This is the lower load space of a self-driving shopping cart: 55 kg of crates and bottles, weighed as they go in.

x is measured from the cart's rear, y from its centreline, z from the floor.
- It rests on a flat plate at z 400, x 316 to 1,000, y ±212, which belongs to the scale. In front a tongue of the plate runs on to x 1,090, y ±195 as far as x 1,050 and then narrowing to ±120. M5 threads at x 480 and 895, y ±185.
- A fixed shell surrounds it up to z 455, its inner faces at y ±311 and x 1,155, with a bowed nose and large round corners. It must never touch.
- The lift's mast stands behind x 375.
- A clear guard, 4 thick, is bonded round its outside above z 460, leaning inward by 7°.
- Spilt drinks, and drips from a basket above, must stay in it.
- Ten a year, and tooling must stay cheap.

Spills call for one piece without seams, and cheap tooling for a single simple mould. So it is thermoformed from ABS, with a 3 mm wall, then trimmed and painted.

The plate beneath carries the 55 kg; the tray's floor lies flat on it and only spreads the load. Four M5 screws hold it down. Their 5.5 mm holes pierce the floor at its lowest level, and past a bare head a spill would seep through to the scale. So each head is bedded in neutral-cure silicone, which doesn't attack ABS, and afresh whenever the tray has been off.

The sides rise to a rim at z 498 and turn down again on the outside. That fold stiffens the edge and gives the guard a band to be bonded to. Above z 458 the band leans in by 7°, to match it.

Forming needs draft and soft edges. The well's walls open by about 4.4°, its floor edge has a 35 mm radius, and the outer band widens slightly toward its foot. Even there it stays about 4 mm clear of the shell, so the scale reads only the goods.

The floor measures about 717 x 552 before its radii.

The part in FreeCAD (millimetres):

```python
"""Cargo tray."""

import math
import FreeCAD as App
import Part
from FreeCAD import Vector

SIDES = (1, -1)  # left, right
CLEAR = {3: 3.4, 4: 4.5, 5: 5.5, 6: 6.6, 8: 9}  # clearance holes
BOW = 11  # every nose is bowed by this angle to each side
COVER_WALL = 3
SHELL_R = 190
TRAY_X0, TRAY_FLOOR, TRAY_KNEE, TRAY_RIM = 386, 400, 458, 498
TRAY_X1, TRAY_Y, RIM_W = 1150, 306, 17  # the weighed tray stays 4 clear of the shell all round
GUARD_LEAN = 7
TRAY_SCREWS = [(x, side * 185) for x in (480, 895) for side in SIDES]


def tan(degrees):
    return math.tan(math.radians(degrees))


def outline(points, z):
    """A closed wire at height z; a point's third number rounds that corner."""
    corners = [Vector(x, y, z) for x, y, r in points]
    arcs = []
    for i, corner in enumerate(corners):
        r = points[i][2]
        back = (corners[i - 1] - corner).normalize()
        ahead = (corners[(i + 1) % len(corners)] - corner).normalize()
        half_angle = back.getAngle(ahead) / 2
        setback = r / math.tan(half_angle)
        middle = corner + (back + ahead).normalize() * (r / math.sin(half_angle) - r)
        arcs.append(Part.Arc(corner + back * setback, middle, corner + ahead * setback))
    edges = []
    for arc, following in zip(arcs, arcs[1:] + arcs[:1]):
        edges.append(arc.toShape())
        edges.append(Part.LineSegment(arc.EndPoint, following.StartPoint).toShape())
    return Part.Wire(edges)


def both_sides(half):
    """An outline from its left half."""
    return half + [(x, -y, r) for x, y, r in half[::-1] if y]


def plan(tail, nose, half, tail_r, nose_r, bow=BOW):
    """The cart's plan shape: straight sides, round corners and a bowed nose."""
    bow_r = 0.88 * (half / math.cos(math.radians(bow)) - nose_r * tan(45 - bow / 2)) / tan(bow)
    tip = nose + bow_r * (1 / math.cos(math.radians(bow)) - 1)
    return both_sides([(tip, 0, bow_r), (tip - half * tan(bow), half, nose_r), (tail, half, tail_r)])


def lofted(levels):
    """A ruled solid through (z, outline) levels."""
    return Part.makeLoft([outline(points, z) for z, points in levels], True, True)


def level_edges(shape, z):
    return [e for e in shape.Edges
            if abs(e.CenterOfMass.z - z) < 0.01 and all(abs(v.Z - z) < 0.01 for v in e.Vertexes)]


def tray_body(wall=0):
    """All that lies under the tray's upper face, or under its lower face."""
    top, lean = TRAY_RIM - wall, (TRAY_RIM - wall - TRAY_KNEE) * tan(GUARD_LEAN)
    band = lambda d: plan(340 + wall + d, TRAY_X1 - wall - d, TRAY_Y - wall - d, 30 - wall, SHELL_R - 6 - wall)
    well = lambda d: plan(TRAY_X0 + RIM_W / 2 + d, TRAY_X1 - RIM_W - 5 - d, TRAY_Y - RIM_W - 5 - d, 70 - d, SHELL_R - RIM_W - 6 - d)
    floor = TRAY_FLOOR + COVER_WALL - wall
    hollow = lofted([(floor, well(8 - wall)), (TRAY_RIM + 10 - wall, well(-wall))])
    hollow = hollow.makeFillet(35 + wall, level_edges(hollow, floor))
    body = lofted([(TRAY_FLOOR - 12, band(-1.5)), (TRAY_KNEE, band(0)), (top, band(lean))])
    body = body.cut(hollow)
    return body.makeFillet(8 - wall, level_edges(body, top))


part = tray_body().cut(tray_body(COVER_WALL))
part = part.common(Part.makeBox(1200 - TRAY_X0, 800, TRAY_RIM + 5 - TRAY_FLOOR, Vector(TRAY_X0, -400, TRAY_FLOOR)))
for x, y in TRAY_SCREWS:
    part = part.cut(Part.makeCylinder(CLEAR[5] / 2, COVER_WALL, Vector(x, y, TRAY_FLOOR)))  # the screws' heads are bedded in silicone

result = part
Part.show(result)
```
